In a pattern sewing machine a long beam carries the work clamp over the table, and users bolt their own jigs to it. Heights are from the beam's lower edge, lengths from its middle.

- Behind: a carriage 240 mm long bears on the beam's flat back from 42 to 80 mm. It is held by four M5 screws at 50 mm height, at ±30 and ±100 mm.
- In front: clamp guides and cylinders fasten with M5 screws at heights of 10, 50 and 70 mm.
- Jigs up to 700 mm wide must fasten at heights of 10, 30, 50 and 70 mm anywhere along the front, without drilling.
- A cable chain fastens on top, near the right end.
- The clamp pushes up with 2 x 188 N, 27 mm ahead of the front face.
- The beam is accelerated at 8.5 m/s² in both directions, so mass counts.
- 200 a year.

Fixing "anywhere along the front" calls for slots, and slots along the whole length call for an extrusion. The beam is sawn from a 6063-T6 section and anodised. One die gives every slot, so nothing is milled or drilled.

The section is 80 mm high and 20 mm deep, standing upright so that it is stiff against the clamp's lift. Front and back each have four T-slots for M5 nuts at 10, 30, 50 and 70 mm. Top and bottom have one each, and the top one takes the cable chain.

Three closed hollows between the slots save mass where no nut sits. The beam weighs about 1.75 kg, where a solid bar would weigh 3.4 kg. Its length of 780 mm leaves 40 mm beyond each end of the widest jig.

The model, in CadQuery:

```python
"""Beam. Its lower edge lies at Z = 12, so Z is the brief's height plus 12; its front face is at Y = 172 and its back at Y = 192."""

import cadquery as cq

BEAM_HALF = 390
BEAM_Y = (172, 192)
BEAM_Z = (12, 92)
SLOT_Z = (22, 42, 62, 82)


def t_slot(at, turn):
    """A 6 mm slot of the 20 series, opening toward turn."""
    half = [(1, 3.1), (-1.8, 3.1), (-1.8, 5.5), (-3.4, 5.5), (-6.1, 2.8)]
    return (
        cq.Workplane("YZ")
        .polyline(half + [(u, -v) for u, v in half[::-1]])
        .close()
        .extrude(BEAM_HALF, both=True)
        .rotate((0, 0, 0), (1, 0, 0), turn)
        .translate((0, *at))
    )


middle = sum(BEAM_Y) / 2
beam = (
    cq.Workplane("XY", origin=(0, middle, sum(BEAM_Z) / 2))
    .box(2 * BEAM_HALF, BEAM_Y[1] - BEAM_Y[0], BEAM_Z[1] - BEAM_Z[0])
    .edges("|X")
    .fillet(1.5)
)

for y, turn in zip(BEAM_Y, (180, 0)):
    for z in SLOT_Z:
        beam = beam.cut(t_slot((y, z), turn))
for z, turn in zip(BEAM_Z, (-90, 90)):
    beam = beam.cut(t_slot((middle, z), turn))

for z in SLOT_Z[:3]:
    cavity = (
        cq.Workplane("XY", origin=(0, middle, z + 10))
        .box(2 * BEAM_HALF, 2 * 8, 2 * 2.7)
        .edges("|X")
        .fillet(1)
    )
    beam = beam.cut(cavity)

result = beam
```
